Two coil sides of different phases can share a slot in our motor's stator, and something must insulate one from the other. Up to 262 V peak stands between them, at winding temperatures up to 155 °C.

Measured from the motor's axis, the inner side ends at radius 67 mm and the outer one begins at 67.25. The slot already has a liner. Inside it the width is 6.4 mm at radius 67, and each wall leans 5° outward from the slot's middle. The core is 150 mm long. From 5 mm beyond each end of it, a tape takes over between the layers.

Wires are pressed in by hand on both sides and must not slip round the edges. Varnish later fixes everything. Each motor has 36 slots, so we use 144,000 a year.

PPSU film 0.25 mm thick fills the space between the layers and withstands 155 °C. It is cut on a die and folded hot, which makes the folds stay.

A flat strip would let a wire slip past its edge. I fold it into a channel: the back lies between radius 67 and 67.25, and two legs run 3 mm toward the bore along the lined walls. A wire would have to pass the whole leg to reach the other layer. The legs follow the walls' 5° lean, so they lie flat and take little room from the copper.

Length is 160 mm, 5 mm beyond the core at each end, where the tape carries on. The folds have a 0.25 mm inside radius, equal to the film's thickness.

The model, in build123d:

```python
"""Layer separator."""

import math
from build123d import *

CORE_L = 150
SLOTS = 36
TOOTH_W = 4.8
FILM_T, FILM_OVER, FILM_LAP = 0.25, 5, 3  # the separator's legs lap over the liner
FILM_L, LAYER_R = CORE_L + 2 * FILM_OVER, 67


def tan(angle):
    return math.tan(math.radians(angle))


def rounded_corner(before, point, after):
    """Where the arc that rounds a corner (x, y, radius) starts, has its middle and ends; a plain corner stays one point."""
    corner = Vector(point[:2])
    if len(point) < 3:
        return [corner]
    a, b = ((Vector(p[:2]) - corner).normalized() for p in (before, after))
    half = math.acos(a.dot(b)) / 2
    reach, depth = point[2] / math.tan(half), point[2] / math.sin(half) - point[2]
    return [corner + a * reach, corner + (a + b).normalized() * depth, corner + b * reach]


def outline(points, plane=Plane.XY):
    """A closed sketch through (x, y) or (x, y, corner radius)."""
    corners = [rounded_corner(points[k - 1], p, points[(k + 1) % len(points)]) for k, p in enumerate(points)]
    with BuildSketch(plane) as sketch:
        with BuildLine():
            for last, corner in zip(corners[-1:] + corners, corners):
                if (corner[0] - last[-1]).length > 1e-6:
                    Line(last[-1], corner[0])
                if len(corner) == 3:
                    ThreePointArc(*corner)
        make_face()
    return sketch.sketch


def mirrored(points):
    """An outline that is symmetric about X, from its upper half."""
    return [(x, -y, *rest) for x, y, *rest in points] + points[::-1]


def slot_half(r, inset=0):
    """Half the width of a stator slot between parallel teeth."""
    pitch = 180 / SLOTS
    return r * tan(pitch) - (TOOTH_W / 2 + inset) / math.cos(math.radians(pitch))


def folded_film(back, tips, inset, bend):
    """A strip of insulation folded to a channel: its back lies at one radius of the slot, and its legs run along the teeth to another."""
    way = math.copysign(FILM_T, tips - back)
    outside = mirrored([(tips, slot_half(tips, inset)), (back, slot_half(back, inset), bend + FILM_T)])
    inside = mirrored([(tips + way, slot_half(tips + way, inset + FILM_T)), (back + way, slot_half(back + way, inset + FILM_T), bend)])
    with BuildPart() as part:
        extrude(outline(outside), amount=FILM_L, dir=(0, 0, 1))
        extrude(outline(inside), amount=FILM_L, dir=(0, 0, 1), mode=Mode.SUBTRACT)
    return part.part


SEPARATOR_FOLD = (LAYER_R + FILM_T, LAYER_R + FILM_T - FILM_LAP, FILM_T, FILM_T)

result = folded_film(*SEPARATOR_FOLD)
```
